Sixty turntables a year stand on a hollow steel post of 70 mm outside diameter and 8 mm wall. We need the piece that joins the post's lower end to the output of an indexing gearbox.

The output is a flat ring of 136 mm diameter. It has a centring recess of 56 mm diameter, 4 mm deep, and six M8 threads, 12 mm deep, on a 110 mm circle, the first at 0 degrees. Cables come up through a 40 mm bore. Sensors round the ring stand at a radius of 75 mm. They must find a steel target that reaches 74 mm, 8 mm above the joint, at 90 degrees.

The joint takes 360 N m of torque at peak, 100 N m of tilting and 1.2 kN of weight. It sits inside a dry cabinet.

The part is a flange for a welded post, round all over, so it is turned from a slug of S235. That steel welds well to the tube, and the finished post is zinc plated.

The disc matches the output at 136 mm and is 16 mm thick. A spigot of 55.8 mm, 3 mm high, centres it in the recess without touching the bottom. The bore is 40 mm, so the cables meet no step at the joint. Six 9 mm holes take M8 screws. At roughly 16 kN each and a friction of 0.15, they hold 6 x 16,000 x 0.15 x 0.055 = 790 N m, twice the peak.

The target is a screw. An M6 thread enters the rim at half thickness, 8 mm above the joint, and a 6 mm cap head brings the radius from 68 to 74 mm. At 90 degrees the thread runs midway between two bolts and clears both.

The part in FreeCAD (millimetres):

```python
"""Post foot, drawn upside down: the joint's face lies at z = 16 and the spigot points up.

It is turned over about x to be fitted, which brings the rim's thread from -90 to 90 degrees.
"""

import math
import FreeCAD as App
import Part
from FreeCAD import Vector

INDEX_FLAG = 90
POST_FLANGE_D = 136
POST_FLANGE_T = 16
POST_PCD = 110
POST_BORE = 40
POST_SPIGOT = 56
METRIC = {3: (0.5, 3.4, 6.5, 5.5, 5.7, 2.5, 5.5, 2.4), 4: (0.7, 4.5, 7.5, 7, 7.6, 3, 7, 3.2), 5: (0.8, 5.5, 9.5, 8.5, 9.5, 4, 8, 4.7),
          6: (1, 6.6, 10.5, 10, 10.5, 5, 10, 5.2), 8: (1.25, 9, 14, 13, 14, 6, 13, 6.8), 10: (1.5, 11, 17, 16, 17.5, 8, 16, 8.4), 16: (2, 17.5)}
Z = Vector(0, 0, 1)


def polar(r, angle):
    return Vector(r * math.cos(math.radians(angle)), r * math.sin(math.radians(angle)), 0)


def circle(d, count, start=45):
    return [polar(d / 2, start + 360 * k / count) for k in range(count)]


def drill(shape, points, way, d, depth):
    return shape.cut([Part.makeCylinder(d / 2, depth, p, way) for p in points])


def tap(shape, points, way, m, depth):
    """Blind tapped holes; the core hole goes three pitches deeper."""
    pitch = METRIC[m][0]
    shape = drill(shape, points, way, round(m - pitch, 1), depth + 3 * pitch)
    return drill(shape, points, way, m, depth)


def turned(*corners):
    """A half section of (diameter, z) corners, revolved about z."""
    points = [Vector(d / 2, 0, z) for d, z in corners]
    section = Part.Face(Part.makePolygon(points + points[:1]))
    return section.revolve(Vector(0, 0, 0), Z, 360)


def post_flange(hole):
    """A disc with a spigot on top, which centres it in the gearbox's output."""
    d, t, spigot = POST_FLANGE_D, POST_FLANGE_T, POST_SPIGOT - 0.2
    flange = turned((POST_BORE, 0), (d - 2, 0), (d, 1), (d, t - 1), (d - 2, t), (spigot, t), (spigot, t + 2.5), (spigot - 1, t + 3), (POST_BORE, t + 3))
    return drill(flange, circle(POST_PCD, 6, 0), Z, hole, t)


p = post_flange(METRIC[8][1])
out = polar(1, -INDEX_FLAG)
p = tap(p, [out * (POST_FLANGE_D / 2 + 1) + Z * (POST_FLANGE_T / 2)], out * -1, 6, 15)  # a screw's head here is the index sensors' flag

result = p
Part.show(result)
```
